Fixed to the hidden end of a telescopic handle tube, this part keeps the tube central in its outer sleeve and acts as the end stop both ways. The tube is steel, 25 mm outside and 22 mm inside; the sleeve is aluminium, with a bore of 31 mm. Between its two stops the sleeve has 300 mm of free length, and the handle has to draw out by at least 250 mm. The tube has a 4 mm hole right across it, 12 mm from its end. When a person pushes hard on the drawn-out handle, the part bears sideways on the sleeve with about 1 kN, and a yank against the stop pulls with 200 N. It runs dry, and 1,000 are used each year.

Running dry in aluminium calls for acetal, and the shape is round throughout, so it is turned from bar. A head 30.7 mm in diameter runs in the 31 mm bore. It is 20 mm long, which leaves 280 mm of travel. Under 1 kN it presses with 1,000 / (30.7 × 20) = 1.6 MPa, which acetal stands easily.

A plug of 21.9 mm reaches 24 mm into the tube, and the tube's end butts against the head. Pushes toward the inner stop therefore go straight into the tube. A 4 mm cross hole halfway along the plug lines up with the tube's and takes a spring pin, which holds against the yank: 200 / (4 × 21.9) = 2.3 MPa. The piece is solid, as nothing has to pass through. Both ends have 1 mm chamfers, one to enter the tube and one to enter the sleeve.

The part in CadQuery (millimetres):

```python
"""Slider."""

import cadquery as cq

STEM_D = 25
STEM_WALL = 1.5
SLEEVE_D = 35
SLEEVE_WALL = 2
SLIDER_L = 20
SLIDER_PLUG = 24

r, plug = SLEEVE_D / 2 - SLEEVE_WALL - 0.15, STEM_D / 2 - STEM_WALL - 0.05

slider = (
    cq.Workplane("XZ")
    .polyline([(0, -SLIDER_PLUG), (plug - 1, -SLIDER_PLUG), (plug, 1 - SLIDER_PLUG), (plug, 0), (r, 0), (r, SLIDER_L - 1), (r - 1, SLIDER_L), (0, SLIDER_L)])
    .close()
    .revolve(360, (0, 0, 0), (0, 1, 0))
)
pin_hole = cq.Workplane("YZ").center(0, -SLIDER_PLUG / 2).circle(4 / 2).extrude(r, both=True)

result = slider.cut(pin_hole)
```
